- Rotating body that joins a robot's column to its two arm shoulders and houses their belt drives. Air inside, vacuum outside.
- Datum: main axis, underside; mm.
- Column below: 250 outside, 198 bore, entering 3; it can take screws and a dowel on a 107 radius.
- Two motors hang in the column at (±48, 0), shafts up: pilot 70, four M6 on a 90 circle.
- Shoulders at (±250, 0). Reducers of 195 flange hang from a lid on top and reach down to z = 41, their belt pulleys to z = 17 and the pulleys' screw heads to z = 13.
- Belts, 15 wide, run at z = 25. They must be reachable without lifting the arms.
- The belts' idlers, 44 across, turn about (154, 24) and (-154, -24). They are eccentric: their screws hang from the lid at (158, 24) and (-158, -24), heads down to z = 7.5.
- Cooling air enters at (0, -47) and returns past the motors.
- Both arms out tilt it with 2.8 kN m.
- Arms sweep above z = 120; only their elbows, which never pass over this part, reach down to z = 110.
- 12 a year, 0 to 80 °C.

Nearly every wall here is a vacuum wall, so I mill the turret as one tub from 6061 plate: no welds to leak or trap gas. It is 900 x 400 mm with round ends about the shoulders, and 60 mm high.

The floor is 12 mm under the belts and 30 mm round the reducers. A 160 mm opening under each shoulder lets the belt out from below, with a flat land round it for a sealed hatch. The idler's screw head hangs in it, 9 mm clear of its edge.

Ten M8 screws go down into the column, inside its seal. They are grouped front and back, where the motors and belts leave room. The tilting moment pulls the outermost with 3.8 kN, and air pressure adds 0.4 kN.

Twenty M8 threads round the rim hold the lid. The air inside pushes it up with 18.5 kN, under 1 kN a screw. The arms stand on the lid, so the tilting moment adds 1.05 kN to the outermost: about 2 kN in all, which an M8 holds with ease. The O-ring groove is an oval inside these threads. Two dowel holes keep lid and tub lined up, as belt distances depend on both.

The part in CadQuery (millimetres):

```python
"""Turret. Heights count from the robot's base: the turret's underside lies at z = 920."""

import math
import cadquery as cq


def polar(radius, angle, x=0, y=0):
    return x + radius * math.cos(math.radians(angle)), y + radius * math.sin(math.radians(angle))


def ring(circle, count, start=0, x=0, y=0):
    """Points evenly spaced on a bolt circle of that diameter."""
    return [polar(circle / 2, start + 360 * k / count, x, y) for k in range(count)]


def grid(xs, ys):
    return [(x, y) for x in xs for y in ys]


def plus_minus(size, middle=0):
    return middle - size, middle + size


def mirrored(points):
    """The points, and their images across the x axis."""
    return [(x, way * y) for x, y in points for way in (1, -1)]


M = {6: dict(pitch=1, core=5), 8: dict(pitch=1.25, core=6.8, clear=9, bore=14)}
FIT = 0.04  # play of a spigot in its H7 seat; dowels are m6 in H7
C = 0.8  # lead-in chamfer on spigots and bores
SLOT_DEEP = 12  # of the slots for clocking dowels
GROOVE_WIDE, GROOVE_DEEP = 1.35, 0.77  # of the cord
TURRET_SEAL = dict(bore=256, cord=4)  # across its round ends, which lie about the shoulders
SHOULDER_X = 250
ARM_SERVO = dict(pilot=70, circle=90)
ARM_BELT = dict(pitch=5, driven=48, driver=30, teeth=122)
TAKE_UP = 2


def pitch_radius(belt, teeth):
    return teeth * belt["pitch"] / (2 * math.pi)


def belt_span(belt):
    """The distance between the pulleys' axes."""
    large, small = pitch_radius(belt, belt["driven"]), pitch_radius(belt, belt["driver"])
    length = (belt["teeth"] - TAKE_UP) * belt["pitch"]
    span = length / 3
    for _ in range(8):
        lean = math.asin((large - small) / span)
        span = (length - math.pi * (large + small) - 2 * lean * (large - small)) / (2 * math.cos(lean))
    return span


PILOT = 3
COLUMN_D = 250
COLUMN_BORE = 198
COLUMN_SCREW_R, COLUMN_SCREW_SINK = 107, 13  # down through the turret, inside its seals
COLUMN_SCREWS, COLUMN_DOWEL = mirrored([polar(COLUMN_SCREW_R, a) for a in range(40, 141, 25)]), polar(COLUMN_SCREW_R, 52.5)
TURRET_Z, TURRET_TOP, TURRET_W, TURRET_LID_T, EDGE = 920, 1005, 400, 25, 1.5
TURRET_SPLIT = TURRET_TOP - TURRET_LID_T
TURRET_FLOOR, BELT_ROOM_W, REDUCER_FLOOR, REDUCER_ROOM_D = 12, 110, 30, 230
HOSE_AT, RETURN_HOLE_D, RETURN_HOLES = (0, -47), 14, grid([0], (0, 46))  # the cooling air blows into the turret, and returns along the motors
HATCH_X = 218
HATCH_BORE = 160
HATCH_SCREWS = mirrored([polar(98, a) for a in (30, 85, 138)])
SHOULDERS = grid(plus_minus(SHOULDER_X), [0])
TURRET_SCREWS = grid((-200, -100, 0, 100, 200), plus_minus(180)) + [polar(180, a + off, x) for a, x in ((0, SHOULDER_X), (180, -SHOULDER_X)) for off in (-70, -35, 0, 35, 70)]
TURRET_DOWELS = [(150, 180), (-50, -180)]
ARM_MOTOR_X = SHOULDER_X - belt_span(ARM_BELT)


def turned(points, angles):
    """The points, repeated at each of these turns about the origin."""
    return [polar(math.hypot(x, y), math.degrees(math.atan2(y, x)) + a) for a in angles for x, y in points]


def shifted(points, *origins):
    return [(x + dx, y + dy) for dx, dy in origins for x, y in points]


def level(z):
    return cq.Workplane("XY", origin=(0, 0, z))


def holes(points, d, low, high):
    return level(low).pushPoints(points).circle(d / 2).extrude(high - low)


def bored(part, points, d, depth):
    """A seat in the underside that locates something, with its lead-in."""
    cone = cq.Solid.makeCone(d / 2 + C, d / 2, C)
    lead_in = level(TURRET_Z).pushPoints(points).eachpoint(lambda loc: cone.moved(loc), True)
    return part.cut(holes(points, d, TURRET_Z, TURRET_Z + depth)).cut(lead_in)


SIDES = (0, 180)
COLUMN_TOP = TURRET_Z + PILOT
ARM_MOTORS = grid(plus_minus(ARM_MOTOR_X), [0])
ARM_MOTOR_SCREWS = shifted(ring(ARM_SERVO["circle"], 4, 45), *ARM_MOTORS)
HATCHES = grid(plus_minus(HATCH_X), [0])

part = (
    level(TURRET_Z)
    .slot2D(2 * SHOULDER_X + TURRET_W, TURRET_W)
    .extrude(TURRET_SPLIT - TURRET_Z)
    .faces("<Z")
    .edges()
    .chamfer(EDGE)
)

# rooms for the belts and the reducers
belt_room = (
    level(TURRET_Z + TURRET_FLOOR)
    .rect(2 * HATCH_X, BELT_ROOM_W)
    .extrude(TURRET_SPLIT - TURRET_Z - TURRET_FLOOR)
    .edges("|Z")
    .fillet(12)
)
part = part.cut(belt_room).cut(holes(SHOULDERS, REDUCER_ROOM_D, TURRET_Z + REDUCER_FLOOR, TURRET_SPLIT))

# hatches; threads are two diameters deep, with the tap drill running on below them
part = bored(part, HATCHES, HATCH_BORE, REDUCER_FLOOR)
hatch_screws = turned(shifted(HATCH_SCREWS, (HATCH_X, 0)), SIDES)
part = part.cut(holes(hatch_screws, 6, TURRET_Z, TURRET_Z + 2 * 6))
part = part.cut(holes(hatch_screws, M[6]["core"], TURRET_Z, TURRET_Z + 2 * 6 + 2.5 * M[6]["pitch"]))

# column register
part = part.cut(level(TURRET_Z).circle(COLUMN_D / 2).circle((COLUMN_BORE - 2) / 2).extrude(PILOT))

# arm motors
part = bored(part, ARM_MOTORS, ARM_SERVO["pilot"], TURRET_FLOOR)
part = part.cut(holes(ARM_MOTOR_SCREWS, 6, TURRET_Z, TURRET_Z + TURRET_FLOOR))

# column screws
part = part.cut(holes(COLUMN_SCREWS, M[8]["clear"], COLUMN_TOP, TURRET_SPLIT))
part = part.cut(holes(COLUMN_SCREWS, M[8]["bore"], TURRET_SPLIT - COLUMN_SCREW_SINK, TURRET_SPLIT))

# cooling air
part = part.cut(holes([HOSE_AT], 6, TURRET_Z, TURRET_Z + TURRET_FLOOR))
part = part.cut(holes(RETURN_HOLES, RETURN_HOLE_D, TURRET_Z, TURRET_Z + TURRET_FLOOR))

# the slot of the column's dowel points to the register, so it only clocks the piece
dowel_d = 8 + FIT / 2
dowel_slot = (
    level(TURRET_Z)
    .pushPoints([COLUMN_DOWEL])
    .slot2D(4 + dowel_d, dowel_d, math.degrees(math.atan2(COLUMN_DOWEL[1], COLUMN_DOWEL[0])))
    .extrude(PILOT + SLOT_DEEP)
)
part = part.cut(dowel_slot)

# lid screws and dowels
part = part.cut(holes(TURRET_SCREWS, 8, TURRET_SPLIT - 17, TURRET_SPLIT))
part = part.cut(holes(TURRET_SCREWS, M[8]["core"], TURRET_SPLIT - 17 - 2.5 * M[8]["pitch"], TURRET_SPLIT))
part = part.cut(holes(TURRET_DOWELS, 8, TURRET_SPLIT - 10, TURRET_SPLIT))

# the groove of the O-ring, which lies against its inner wall
groove_d = TURRET_SEAL["bore"] + 2 * GROOVE_WIDE * TURRET_SEAL["cord"]
groove = (
    level(TURRET_SPLIT)
    .slot2D(2 * SHOULDER_X + groove_d, groove_d)
    .slot2D(2 * SHOULDER_X + TURRET_SEAL["bore"], TURRET_SEAL["bore"])
    .extrude(-GROOVE_DEEP * TURRET_SEAL["cord"])
)
part = part.cut(groove)

result = part
```
